Dealers' fitters reach a robot's fuses and plugs through an opening in its flat rear panel, and this part closes that opening and lets out the heat of electronics that draw a mean 48 W. From the opening's centre, the opening is 222 mm wide and 134 high, the panel has M4 threads at x ±118, y ±62, and a surrounding shell and a switch above leave room within x ±130 and from y -84 to 103. It carries only its own weight indoors, must give at least 40 cm² of vent that keeps fingers out, is handled at every service, and 120 are needed a year.

Nothing here needs depth, so the hatch is one flat piece of 1.5 mm aluminium, about 135 g. Outline, holes and vents come from a single laser program.

At 252 × 154 mm it laps the opening by 15 mm at the sides and 10 mm above and below. The wider side laps hold the four 4.5 mm screw holes, clear of the opening. It stays 4 mm inside the shell at either side, so it lifts straight off.

The vents are 24 slots of 54 × 4 mm in three columns, 51 cm² in all. At 4 mm high they stop a finger, and 8 mm of sheet between the rows and 12 mm between the columns keeps the middle stiff. Because hands and cables pass here, the edges of both faces are broken in a brush deburring machine before powder coating. The 10 mm corners suit the same handling.

CAD program (build123d, mm):

```python
"""Hatch."""

from build123d import *

HATCH_SIZE = (252, 154)
HATCH_T = 1.5
VENT, VENT_GRID = (54, 4), (66, 12, 3, 8)  # length and width; pitches and counts
HATCH_SCREWS = [(x, y) for x in (-118, 118) for y in (-62, 62)]
METRIC = {3: (0.5, 3.4, 2.5, 5.5), 4: (0.7, 4.5, 3, 7), 5: (0.8, 5.5, 4, 8.5), 6: (1, 6.6, 5, 10), 8: (1.25, 9, 6, 13), 10: (1.5, 11, 8, 16)}


def both(half):
    """The corners of a whole outline from those of its right half."""
    return half + [(-x, y, r) for x, y, r in reversed(half)]


def outline(corners):
    """A face from corners (x, y, radius)."""
    with BuildLine(mode=Mode.PRIVATE) as edge:
        FilletPolyline(*[c[:2] for c in corners], radius=[c[2] for c in corners], close=True)
    face = Face(Wire(edge.edges()))
    return face if face.normal_at().Z > 0 else -face


def clear(size):
    return METRIC[size][1] / 2


def flat_plate(shape, thickness, holes):
    """A plate from its outline and holes, given as {diameter: places}."""
    with BuildPart() as plate:
        with BuildSketch():
            add(shape)
            for diameter, places in holes.items():
                with Locations(places):
                    Circle(diameter / 2, mode=Mode.SUBTRACT)
        extrude(amount=thickness)
    return plate.part


def rounded(width, height, radius):
    return outline(both([(width / 2, -height / 2, radius), (width / 2, height / 2, radius)]))


with BuildPart() as hatch:
    add(flat_plate(rounded(*HATCH_SIZE, 10), HATCH_T, {2 * clear(4): HATCH_SCREWS}))
    with BuildSketch():
        with GridLocations(*VENT_GRID):
            SlotOverall(*VENT)
    extrude(amount=HATCH_T, mode=Mode.SUBTRACT)

result = hatch.part
```
